The part is the upright of a lift that carries a robot arm on a mobile base. Origin: bottom end, centre line, in the plane where the guide rails are screwed on.

- Two guide rails, 15 wide and 840 long, at x = ±24, with M4 screws every 60 from z = 33.
- A carriage 93 wide runs on them, centred from z = 85 to 755. Its arms leave sideways between 85 and 91 ahead of the rail plane.
- Ball screw 68 ahead of the rail plane. Its bearings sit in plates on both ends, 845 apart, which must line up with the rails.
- Position sensors on the centre line at z = 85 and 755, each with two M3 screws, 11 above and below its middle. Their leads leave through the back at z = 145 and 518, in grommets for a 7 mm hole.
- Braces behind: M6 at x = ±37, z = 35, 175, 315 and 455.
- A cable chain passes at x = 58 on the right. The bracket of its fixed end is screwed to the upright's right side with two M4, 20 ahead of the rail plane, at z = 523 and 543.
- Load on the carriage: 600 N down, 176 ahead of the rail plane.

Dimensions in mm. 100 a year.

A long, constant section with a carriage inside suits an extrusion. 6063-T6 presses well, and a die is affordable even at 100 a year.

The section is a channel, 110 wide outside and 102 inside, so the carriage has 4.5 mm on each side. The 4 mm side walls end 81 ahead of the rails, just short of the carriage's arms.

The back does the work. It is pressed 1.5 mm too thick, and the seats for rails and sensors are milled to 10 mm, since an extruded face isn't straight enough for guides. That leaves 10 mm of thread for the M4 screws. The right rail lies against its seat's outer shoulder, and the left one is set parallel to it.

The ends are milled in the same set-up. Two 6 mm dowel holes in each line up the end plates with the rails.

The open front costs stiffness in twist: about 0.15° for each 10 N m over the 390 mm above the top brace.

The model, in build123d:

```python
"""Column body.

The solid stands on z = 0, with the rail plane at y = 40 and the open front toward -Y.
The height constants count from the floor, 385 below the bottom end.
"""

from functools import cache
from build123d import *

PX = (1, 0, 0)
PY = (0, 1, 0)
NY = (0, -1, 0)
PZ = (0, 0, 1)
NZ = (0, 0, -1)
SIDES = (-1, 1)
PITCH = {3: 0.5, 4: 0.7, 5: 0.8, 6: 1.0, 8: 1.25}  # ISO metric coarse
TIGHT = -0.02
LEAD_IN = 0.5


def level(points, z, origin=(0, 0)):
    return [(origin[0] + x, origin[1] + y, z) for x, y in points]


GROMMETS = {"Lid grommet": (5.4, 8.5, 6), "Tube grommet": (9, 12, 6), "Edge grommet": (3.5, 7, 10), "Bulkhead grommet": (25, 28, 10),
            "Chain grommet": (13, 16, 1.5), "Rib grommet": (13, 15, 10)}  # bore, hole, wall
LID_HOLE, TUBE_BORE, EDGE_HOLE, BULKHEAD_HOLE, CHAIN_HOLE, RIB_HOLE = (hole for _, hole, _ in GROMMETS.values())
COLUMN_W, COLUMN_BACK_Y, COLUMN_FRONT_Y, COLUMN_BACK_T, COLUMN_WALL = 110, 50, -41, 10, 4
COLUMN_Z, COLUMN_TOP_Z, STROKE = 385, 1230, 670
GUIDE_SEAT_Y, SEAT_STRIP_W, SEAT_STOCK = COLUMN_BACK_Y - COLUMN_BACK_T, 16, 1.5  # the seats of rails and sensors are milled into the extrusion
COLUMN_PORTS = [(-48, 42), (0, 45), (48, 42)]
COLUMN_DOWELS, DOWEL, DOWEL_DEPTH = [(-35, 44.5), (35, 44.5)], (6, 16), 9  # they line up foot and head with the rails
GUIDE_X = 24
GUIDE_Z = 388
GUIDE_L = 840
GUIDE_PITCH = 60
GUIDE_HOLES = [GUIDE_PITCH * (k + 0.5) for k in range(GUIDE_L // GUIDE_PITCH)]
SEAT_XS = (-GUIDE_X, 0, GUIDE_X - (SEAT_STRIP_W - 15) / 2)  # the right rail lies against its seat's outer shoulder, and the left one is set parallel to it
CARRIAGE_Z = 470
CHAIN_ANCHOR_SCREWS = [(20, 908), (20, 928)]
SENSOR_ZS = (CARRIAGE_Z, CARRIAGE_Z + STROKE)
BRACE_SCREWS = [(side * 37, z) for side in SIDES for z in (420, 560, 700, 840)]
SENSOR_WAY_ZS = (CARRIAGE_Z + 60, 903)
DOWNWARD = (Align.CENTER, Align.CENTER, Align.MAX)


def on(point, out=PZ):
    """A place on a face, with its z axis pointing out of the face."""
    return Plane(origin=point, z_dir=out).location


def block(xs, ys, zs, mode=Mode.ADD):
    with Locations(tuple(sum(span) / 2 for span in (xs, ys, zs))):
        Box(*(abs(b - a) for a, b in (xs, ys, zs)), mode=mode)


def drilled(points, out, d, depth):
    with Locations(*[on(p, out) for p in points]):
        Cylinder(d / 2, depth, align=DOWNWARD, mode=Mode.SUBTRACT)


def tapped(points, out, m, depth):
    """A blind thread, drilled three pitches deeper."""
    drilled(points, out, m, depth)
    drilled(points, out, m - PITCH[m], depth + 3 * PITCH[m])


def led_in(points, out, d, size=LEAD_IN):
    with Locations(*[on(p, out) for p in points]):
        Cone(d / 2, d / 2 + size, size, align=DOWNWARD, mode=Mode.SUBTRACT)


def reamed(points, out, d, depth):
    drilled(points, out, d, depth)
    led_in(points, out, d)


def outline(points, plane=Plane.XY, radii=None):
    """A closed sketch; radii maps the number of a corner to its fillet."""
    with BuildSketch() as sketch:
        with BuildLine():
            Polyline(*points, close=True)
        make_face()
        for k, r in (radii or {}).items():
            fillet(sketch.vertices().sort_by_distance((*points[k], 0))[0], r)
    return plane * sketch.sketch


def both_halves(right):
    """A symmetric outline from its right half."""
    return [*right, *[(-x, y) for x, y in reversed(right) if x]]


HALF, INSIDE = COLUMN_W / 2, COLUMN_W / 2 - COLUMN_WALL
COLUMN_SECTION = both_halves([(HALF - 2, COLUMN_BACK_Y), (HALF, COLUMN_BACK_Y - 2), (HALF, COLUMN_FRONT_Y), (INSIDE, COLUMN_FRONT_Y), (INSIDE, 30), (INSIDE - 3, 33), (43, 35), (42, GUIDE_SEAT_Y - SEAT_STOCK)])


@cache
def make_column_body():
    with BuildPart() as column:
        extrude(outline(COLUMN_SECTION), amount=COLUMN_TOP_Z - COLUMN_Z, dir=PZ)
        for x in SEAT_XS:
            block((x - SEAT_STRIP_W / 2, x + SEAT_STRIP_W / 2), (0, GUIDE_SEAT_Y), (0, COLUMN_TOP_Z - COLUMN_Z), Mode.SUBTRACT)
        drilled([(s * GUIDE_X, GUIDE_SEAT_Y, GUIDE_Z + z - COLUMN_Z) for s in SIDES for z in GUIDE_HOLES], NY, 4, COLUMN_BACK_T)
        drilled([(x, COLUMN_BACK_Y, z - COLUMN_Z) for x, z in BRACE_SCREWS], PY, 6, COLUMN_BACK_T + SEAT_STOCK)
        drilled([(0, GUIDE_SEAT_Y, z + dz - COLUMN_Z) for z in SENSOR_ZS for dz in (-11, 11)], NY, 3, COLUMN_BACK_T)
        drilled([(0, GUIDE_SEAT_Y, z - COLUMN_Z) for z in SENSOR_WAY_ZS], NY, EDGE_HOLE, COLUMN_BACK_T)
        drilled([(HALF, y, z - COLUMN_Z) for y, z in CHAIN_ANCHOR_SCREWS], PX, 4, COLUMN_WALL)
        tapped(level(COLUMN_PORTS, 0), NZ, 6, 14)
        tapped(level(COLUMN_PORTS[::2], COLUMN_TOP_Z - COLUMN_Z), PZ, 6, 15)
        for z, out in ((0, NZ), (COLUMN_TOP_Z - COLUMN_Z, PZ)):
            reamed(level(COLUMN_DOWELS, z), out, DOWEL[0] + TIGHT, DOWEL_DEPTH)
    return column.part


result = make_column_body()
```
